Please design the moving half of a hand-operated needle clamp, 60 a year. The fixed half is a plastic block whose clamping face is at x 36.7; it covers y −33 to 11 and z −14 to 18 (x right, y rearward, z up, from the carriage's datum).

The needle, 3 mm in diameter, stands upright at x 37, y 5.5. The block has a hinge lug at y −33 to −25, z −5.5 to 9.5, reaching out to x 47.5, with a 3.1 mm hole for an upright 3 mm pin at x 43.5, y −29. An M4 stud with a knob, its skirt 24 mm across, screws into the block at y −14.5, z 2.

With the knob tight, the needle must stay put against 5 N of tube pull. With the knob eased but still on its stud, the needle must slide out upward. It gets wiped daily and must not scratch the needle.

The flap has to squeeze the needle and not the block. Its inner face stands at x 37.3, which leaves a 0.6 mm slit for the knob to draw on. The needle seat is a shallow groove over the full height.

I mill it from black acetal, which is kind to the needle and needs no coating. It is 11.2 mm thick and has the block's outline, with the outer edges chamfered for the hand.

A notch takes the hinge lug with 0.2 mm above and below and 3.2 mm behind it, so the flap can turn. The ears on either side, 8.3 mm high, hold the pin tight in 3 mm holes; it turns in the lug.

The stud passes a 4.5 mm hole. That play lets the eased flap turn about 2.3° on its pin, which opens the seat by 34.5 × 0.25 / 6.2 = 1.4 mm. The needle then slides out with the knob still on.

The model, in build123d:

```python
"""Needle flap."""

from build123d import *

RIGHT = (1, 0, 0)
REAR = (0, 1, 0)
UP = (0, 0, 1)
CUT = Mode.SUBTRACT
CLEARANCE = {2.5: 2.9, 3: 3.4, 4: 4.5, 5: 5.5}
FLAP_T = 10
LUG_W = 15
LUG_H = 8
LUG_ROOM = 3.2
EDGE = 1
HOLDER_X = (23, 36.7)
HOLDER_Y = (-33, 11)
HOLDER_Z = (-14, 18)
HOLDER_MID = sum(HOLDER_Z) / 2
HOLDER_KNOB_Y = -14.5
HOLDER_PIN = (43.5, -29)
NEEDLE = (37, 5.5)
NEEDLE_D = 3


def spots(way, level, points=((0, 0),)):
    """Places on the face at that level which looks along way; points give the other two coordinates, in the order x, y, z."""
    axis = [abs(v) for v in way].index(1)
    return [Plane((*p[:axis], level, *p[axis:]), x_dir=REAR if axis == 0 else RIGHT, z_dir=way).location for p in points]


def spot(way, level, u=0, v=0):
    return spots(way, level, [(u, v)])[0]


def span(u, v, radius=0, mode=Mode.ADD):
    """A rectangle of a sketch, between limits."""
    with Locations(((u[0] + u[1]) / 2, (v[0] + v[1]) / 2)):
        if radius:
            RectangleRounded(u[1] - u[0], v[1] - v[0], radius, mode=mode)
        else:
            Rectangle(u[1] - u[0], v[1] - v[0], mode=mode)


def hole(places, d, depth):
    with Locations(*places):
        Cylinder(d / 2, depth, align=(Align.CENTER, Align.CENTER, Align.MAX), mode=CUT)


HOLDER_LUG_Z = (HOLDER_MID - LUG_W / 2, HOLDER_MID + LUG_W / 2)
NEEDLE_FLAP_X = (2 * NEEDLE[0] - HOLDER_X[1], HOLDER_PIN[0] + FLAP_T / 2)  # block and flap leave a slit, which the knob draws shut on the needle
NEEDLE_SEAT = [spot(UP, HOLDER_Z[1], *NEEDLE)], NEEDLE_D, HOLDER_Z[1] - HOLDER_Z[0]

with BuildPart() as flap:
    with BuildSketch(Plane.YZ.offset(NEEDLE_FLAP_X[0])):
        span(HOLDER_Y, HOLDER_Z, 2)
        span((HOLDER_Y[0] - 5, HOLDER_PIN[1] + LUG_H / 2 + LUG_ROOM), (HOLDER_LUG_Z[0] - 0.2, HOLDER_LUG_Z[1] + 0.2), 2.2, CUT)
    extrude(amount=NEEDLE_FLAP_X[1] - NEEDLE_FLAP_X[0])
    chamfer(flap.edges().group_by(Axis.X)[-1], EDGE)
    hole(*NEEDLE_SEAT)
    hole([spot(RIGHT, NEEDLE_FLAP_X[1], HOLDER_KNOB_Y, HOLDER_MID)], CLEARANCE[4], NEEDLE_FLAP_X[1] - NEEDLE_FLAP_X[0])
    hole([spot(UP, HOLDER_Z[1], *HOLDER_PIN)], 3, HOLDER_Z[1] - HOLDER_Z[0])

result = flap.part
```
